- Turns a worm's rotation into the stroke that squeezes a water bellows, and draws the bellows back.
- Datum: the face on the bellows, at rest; distances run back along the axis.
- Worm: 36 mm across, from 3 to 23.4 mm back. Three right-handed starts, lead 44 mm, depth 2.5 mm, flanks at 45°.
- Bellows: a flat floor 25 mm across, with a 9 mm stem 2.2 mm long and an 11 mm button, 3 mm thick, behind it. At rest the button lies in the worm's hollow end, which is 25 mm across at its mouth. The stem must be squeezed, so that it shuts after a filling needle.
- Housing: bore 64 mm, with three 9 mm round ribs on a 28 mm radius. Its end wall, 24 to 26 mm back, is open between 30 and 42 mm across, but for three spokes 4 mm wide in line with the ribs.
- Behind the wall there is room to 35 mm back.
- Stroke 22 mm forward; 24 N and 0.37 N m.
- Flooded with sea water.
- Six a year.

After 22 mm of stroke even the worm's end nearest the bellows is 25 mm behind this part's face, while the end wall allows a plain nut only about 23 mm of length. Such a nut would run off the worm. I add a 10 mm skirt that passes through the wall's openings at rest and leaves about 7 mm of worm engaged at full stroke. Three slots, 5.6 mm wide, let the spokes by.

Forks at the front grip the ribs with 0.3 mm of play. Each takes 370 / (3 x 28) = 4.4 N, so prongs of about 2 mm are enough.

The body is 41 mm across, which leaves 2 mm of wall outside the thread. The thread has 0.45 mm of play, for printed surfaces and grease.

The floor is 2.2 mm thick, with an 8 mm hole that squeezes the 9 mm stem.

Nylon slides well on the worm and the ribs. Powder printing forms the internal thread without support.

The model, in build123d:

```python
"""Pusher. z = 0 at the roots of the skirt's slots, which stop it on the housing's spokes. The face on the bellows is at z = 23.2.
A size that ends in _AT is measured along the same axis, but from the robot's middle."""

import math
from build123d import *

LOW = (Align.CENTER, Align.CENTER, Align.MIN)
SLIDE = 0.3
LEAD_IN = 0.5
HOUSING_AT = 91
END_WALL = 2
RIB_R, RIB_D = 28, 9  # three hollow ribs guide the pusher and take the cap's screws
SPOKE_W = 4  # three spokes in the end wall carry the bush, and the pusher's skirt passes between them
WORM_AT = 93.6
WORM_D = 36
STARTS, LEAD, THREAD_DEPTH, THREAD_PLAY = 3, 44, 2.5, 0.45  # right-handed, flanks at 45 degrees
OVERRUN = 0.8
PUSHER_AT, SKIRT_L = HOUSING_AT + END_WALL + OVERRUN, 10  # the skirt keeps the nut on the worm at full stroke
PUSHER_D, PUSHER_FLOOR, FORK_W, FORK_L = 41, 2.2, 14, 14
BELLOWS_AT = 117
STEM_D = 9
STEM_SEAT = 8  # the button is also the circuit's septum: the pusher squeezes its stem, so that it shuts behind a needle


def polar(radius, degrees):
    return radius * math.cos(math.radians(degrees)), radius * math.sin(math.radians(degrees))


RIBS = [polar(RIB_R, 90 + 120 * k) for k in range(3)]


def turned(*corners, mode=Mode.ADD):
    """Revolves an outline of (radius, z) about the z axis."""
    with BuildSketch(Plane.XZ, mode=Mode.PRIVATE) as outline:
        Polygon(*corners, align=None)
    return revolve(outline.sketch, Axis.Z, mode=mode)


def thread(play, start, length):
    """The worm's thread, grown by play, from start to start + length along the worm."""
    crest, root = WORM_D / 2 + play, WORM_D / 2 - THREAD_DEPTH + play
    flank, share = 360 * THREAD_DEPTH / LEAD, 360 / STARTS
    land = share / 2 - flank
    with BuildSketch(Plane.XY.offset(start), mode=Mode.PRIVATE) as section:
        with BuildLine():
            at = 360 * start / LEAD
            for r0, r1, sweep in ((crest, crest, land), (crest, root, flank), (root, root, land), (root, crest, flank)) * STARTS:
                ThreePointArc(polar(r0, at), polar((r0 + r1) / 2, at + sweep / 2), polar(r1, at + sweep))
                at += sweep
        make_face()
    return Solid.extrude_linear_with_rotation(section.sketch.face(), (0, 0, start), (0, 0, length), 360 * length / LEAD)


length, start = BELLOWS_AT - PUSHER_AT, PUSHER_AT - SKIRT_L - 1
with BuildPart() as nut:
    add(Pos(0, 0, WORM_AT - PUSHER_AT) * thread(THREAD_PLAY, start - WORM_AT, BELLOWS_AT - PUSHER_FLOOR - start))
with BuildPart() as pusher:
    turned((0, -SKIRT_L), (PUSHER_D / 2 - LEAD_IN, -SKIRT_L), (PUSHER_D / 2, LEAD_IN - SKIRT_L), (PUSHER_D / 2, length), (0, length))
    with BuildSketch(Plane.XY.offset(length)):
        with PolarLocations(0, 3, 90):
            Rectangle(RIB_R + 1, FORK_W, align=(Align.MIN, Align.CENTER))
        with Locations(*RIBS):
            Circle(RIB_D / 2 + SLIDE, mode=Mode.SUBTRACT)
    extrude(amount=-FORK_L)
    add(nut.part, mode=Mode.SUBTRACT)
    with Locations((0, 0, -SKIRT_L)):
        Cone(WORM_D / 2 + THREAD_PLAY + LEAD_IN, WORM_D / 2 - THREAD_DEPTH, 1.5, align=LOW, mode=Mode.SUBTRACT)
    with PolarLocations(0, 3, 90):
        Box(RIB_R, SPOKE_W + 2 * OVERRUN, SKIRT_L, align=(Align.MIN, Align.CENTER, Align.MAX), mode=Mode.SUBTRACT)
    turned((0, length - PUSHER_FLOOR), (STEM_SEAT / 2, length - PUSHER_FLOOR), (STEM_SEAT / 2, length - LEAD_IN), (STEM_D / 2 + SLIDE, length), (0, length), mode=Mode.SUBTRACT)

result = pusher.part
```
